Sheets slide over a thin steel plate toward a laminating nip. Four fingers on one rocking shaft rise through the plate to stop each sheet's front edge, then drop to let it go.

Measured from the shaft's axis, with the gate in its middle position:
- Shaft: 24.95 mm diameter, steel. The fingers are fixed on it for good.
- Plate: its top is 44 mm above the axis, and it is 1.2 mm thick.
- Slot in the plate for each finger: centred 49 mm downstream, 26 mm long in the sheet's direction and 9 mm wide.
- The shaft rocks 1.9° up and 7.6° down on the downstream side.
- Raised, the finger must stand at least 4 mm over the plate. Lowered, it must be below the plate's underside.
- It meets only the push of a sheet of paper, up to twice a second.
- 480 a year.

Paper hardly loads the finger, so its shape follows from reach and swing. I laser-cut it in one piece from 6 mm S235 and weld it to the shaft; both are then zinc-plated together. The hole has only 0.05 mm of play on the shaft, and the laser holds about 0.1 mm, so I cut it at 24.5 mm and ream it to 25 H7 before welding.

A ring of 18 mm radius round the 25 mm hole leaves 5.5 mm of metal for the weld. From it a tapering arm runs 50 mm downstream and 28 mm up. There a straight finger, 6 × 6 mm, rises to 48 mm above the axis. At 6 mm thick it has 1.5 mm of air on each side in the slot.

In the middle position the tip is 4 mm over the plate. Rocked up by 1.9° it gains about 1.5 mm, so it stops the sheet with 5.5 mm. Rocked down by 7.6°, its highest corner is at 48 cos 7.6° - 47 sin 7.6° = 41.4 mm. That is 2.6 mm under the plate's top and 1.4 mm under its underside.

The part in FreeCAD (millimetres):

```python
"""Gate finger."""

import math
import FreeCAD as App
import Part
from FreeCAD import Vector


def polar(radius, degrees, centre=(0, 0)):
    angle = math.radians(degrees)
    return Vector(centre[0] + radius * math.cos(angle), -3, centre[1] + radius * math.sin(angle))


# The outline runs round the hub and the tip, with tangent lines between them
tip = (-50, 28)
along = math.degrees(math.atan2(tip[1], tip[0]))
spread = math.degrees(math.acos((18 - 5) / math.hypot(*tip)))

hub_start, hub_end = polar(18, along + spread), polar(18, along - spread)
tip_start, tip_end = polar(5, along - spread, tip), polar(5, along + spread, tip)

outline = Part.Wire([
    Part.Arc(hub_start, polar(18, along + 180), hub_end).toShape(),
    Part.LineSegment(hub_end, tip_start).toShape(),
    Part.Arc(tip_start, polar(5, along, tip), tip_end).toShape(),
    Part.LineSegment(tip_end, hub_start).toShape(),
])

finger = Part.Face(outline).extrude(Vector(0, 6, 0))
finger = finger.fuse(Part.makeBox(6, 6, 20, Vector(-53, -3, 28)))  # 5.5 over the plate's top when raised, 2.6 under that top when lowered
finger = finger.cut(Part.makeCylinder(25 / 2, 6, Vector(0, -3, 0), Vector(0, 1, 0)))

result = finger.removeSplitter()
Part.show(result)
```
